Ahead thrust of 150 N reaches this part through a pair of 10 x 26 x 8 angular contact bearings, which it must keep in their bore in an underwater thruster. Taking the pair's motor-side face as zero and counting toward the motor, the surrounding cone has an M28 x 1 internal thread from 2 to 7.5 mm, then opens to 29 mm. A shaft collar of 14 mm turns through the middle at 2,700 rpm, and the motor's rotor, 30 mm across and bonded to the shaft once this part is in, begins at 20 mm. Only the outer rings may be touched. It runs in mineral oil, has to come out again for a bearing change, and is made 400 times a year.

I make it a threaded ring, since a circlip would leave play between bearing and groove, and thrust reverses here. It is turned from 316, like the cone around it, so thread and seat grow together. Thread and pressing face are cut in one chucking, which keeps the face square to the bearing.

The M28 x 1 thread is 5.5 mm long, and a plain 25.5 mm nose reaches 2 mm further to the outer ring. A 22 mm relief, 1 mm deep, keeps the face off the inner ring. What remains is about 127 mm² of contact, so 150 N gives only about 1.2 MPa. The 16 mm bore clears the turning collar by 1 mm all round.

Two blind holes of 2.5 mm, 21.4 mm apart and 3 mm deep, take a pin spanner from the motor's side; thread lock holds the ring. Once the rotor is on, it covers both holes from 12.5 mm behind the ring, so for a bearing change it must first be drawn off the shaft. Its bond has to let go below the heat that harms the magnets, which is still to be tried on a bonded rotor.

The part in CadQuery (millimetres):

```python
"""Bearing retainer. z points away from the motor; the bearing pair's motor-side face lies at z = 3."""

import cadquery as cq

BEARING_Z = 3
SHOULDER_D = 22
RETAINER_M = 28
RETAINER_Z = -4.5
RETAINER_THREAD_Z = 1
RETAINER_BORE = 16
RETAINER_SPANNER_D, RETAINER_SPANNER_R, RETAINER_SPANNER_DEPTH = 2.5, 10.7, 3


def section(profile):
    """The half section of a round piece, to revolve about z."""
    return cq.Workplane("XZ").polyline([(d / 2, z) for d, z in profile]).close()


RETAINER_OUTSIDE = [(RETAINER_M - 1.4, RETAINER_Z), (RETAINER_M, RETAINER_Z + 0.7), (RETAINER_M, RETAINER_THREAD_Z - 0.7), (RETAINER_M - 1.4, RETAINER_THREAD_Z), (25.5, RETAINER_THREAD_Z), (25.5, BEARING_Z)]
RETAINER_INSIDE = [(SHOULDER_D, BEARING_Z), (SHOULDER_D, BEARING_Z - 1), (RETAINER_BORE, BEARING_Z - 1), (RETAINER_BORE, RETAINER_Z)]


def spanner_hole(d, depth):
    return section([(0, 0), (d, 0), (d, depth), (0, depth + 0.3 * d)]).revolve(360, (0, 0, 0), (0, 1, 0))


hole = spanner_hole(RETAINER_SPANNER_D, RETAINER_SPANNER_DEPTH)
retainer = (
    section(RETAINER_OUTSIDE + RETAINER_INSIDE)
    .revolve(360, (0, 0, 0), (0, 1, 0))
    .cut(hole.translate((RETAINER_SPANNER_R, 0, RETAINER_Z)))
    .cut(hole.translate((-RETAINER_SPANNER_R, 0, RETAINER_Z)))
)

result = retainer
```
